Each propeller motor of a drone sits ahead of a notch in the wing's leading edge. This piece joins the two. Millimetres: z forward along the shaft from 2 ahead of the motor base, x outboard from the shaft.

- Wing side: a flat nylon firewall at z -24, with M3 threads at (-27, ±9) and (28, 0). The notch is 66.6 wide.
- Motor side: a round adapter with a spigot of 34.94 that reaches back to z -13.5. Its flange seats at z -5. It has four radial M3 threads, 90 degrees apart, at z -9.5.
- The adapter is open in the middle.
- Thrust 32 N forward, torque 0.65 N m.
- The motor sheds up to 65 W in hover, and some of that comes this way.
- The motor must come off with hand tools.
- Two per aircraft, 400 a year, outdoors.

The forces are small: even if the screws alone carry the torque, 0.65 N m on three of them about 28 out is roughly 8 N each. Heat and fit decide instead. A nylon cup would soften and creep under its screws next to a warm motor, so this is 6061-T6, milled and anodised.

The cup has a 35 bore, 0.06 over the spigot, so the adapter centres itself. Its floor at z -14 leaves 0.5 behind the spigot, which makes the flange seat first. The cup's wall is 3, with a flat 2.5 thick under each radial screw so that the head bears squarely. A 26 hole through the back saves weight.

The plate is 5 thick and 66 wide, 0.3 clear of the notch on each side. A raised crown, 3 high, joins it to the cup. All main faces are reached from front or back, so only the radial holes need a drilling jig.

The model, in CadQuery:

```python
"""Motor mount."""

import cadquery as cq

MOUNT_BACK, MOUNT_PLATE, MOUNT_CROWN, MOUNT_FRONT = -24, -19, -16, -5
MOUNT_HALF = 33
MOUNT_INBOARD = 15
MOUNT_OUTBOARD = 10
CROWN = [(22, 0, 20), (17, 18.5, 1), (0, 24.5, 30), (-17, 18.5, 1)]  # half of its corners, with their radii
CUP_R, CUP_FLAT, CUP_BORE, CUP_FLOOR, CUP_VENT = 20.5, 20, 35, -14, 26
MOUNT_SCREWS, RADIAL_Z = [(-27, -9), (-27, 9), (28, 0)], -9.5


def mount_crown(z0, z1):
    corners = [*CROWN, *((-x, -y, r) for x, y, r in CROWN)]
    crown = (
        cq.Workplane("XY", origin=(0, 0, z0))
        .polyline([(x, y) for x, y, r in corners])
        .close()
        .extrude(z1 - z0)
    )
    for x, y, r in corners:
        crown = crown.edges(cq.selectors.NearestToPointSelector((x, y, (z0 + z1) / 2))).fillet(r)
    return crown


def mount_plate():
    """The plate with its crown, which stands out on both sides, seen along the shaft."""
    return (
        cq.Workplane("XY", origin=(0, 0, MOUNT_BACK))
        .polyline([
            (-MOUNT_HALF, -MOUNT_INBOARD),
            (MOUNT_HALF, -MOUNT_OUTBOARD),
            (MOUNT_HALF, MOUNT_OUTBOARD),
            (-MOUNT_HALF, MOUNT_INBOARD),
        ])
        .close()
        .extrude(MOUNT_PLATE - MOUNT_BACK)
        .edges("|Z")
        .fillet(1)
        .union(mount_crown(MOUNT_BACK, MOUNT_PLATE))
        # the inner corners between plate and crown
        .edges("|Z")
        .filter(
            lambda e: abs(e.Center().x) < CROWN[0][0]
            and MOUNT_OUTBOARD < abs(e.Center().y) < MOUNT_INBOARD
        )
        .fillet(2.1)
    )


def mount_cup():
    """Round, with a flat under each radial screw."""
    return (
        cq.Workplane("XY", origin=(0, 0, MOUNT_CROWN))
        .circle(CUP_R)
        .extrude(MOUNT_FRONT - MOUNT_CROWN)
        .intersect(cq.Workplane("XY").rect(2 * CUP_FLAT, 2 * CUP_FLAT).extrude(MOUNT_BACK))
    )


part = (
    mount_plate()
    .union(mount_crown(MOUNT_PLATE, MOUNT_CROWN))
    .union(mount_cup())
    .faces(">Z")
    .workplane(origin=(0, 0, MOUNT_FRONT))
    .cboreHole(CUP_VENT, CUP_BORE, MOUNT_FRONT - CUP_FLOOR)
)
part = part.faces(">Z").edges(cq.selectors.RadiusNthSelector(0)).chamfer(0.4)
part = part.faces(">Z").workplane(origin=(0, 0, MOUNT_FRONT)).pushPoints(MOUNT_SCREWS).hole(3.4)

radial = cq.Workplane("YZ", origin=(CUP_FLAT, 0, RADIAL_Z)).circle(3.4 / 2).extrude(-5)
for a in (0, 90, 180, 270):
    part = part.cut(radial.rotate((0, 0, 0), (0, 0, 1), a))

result = part
```
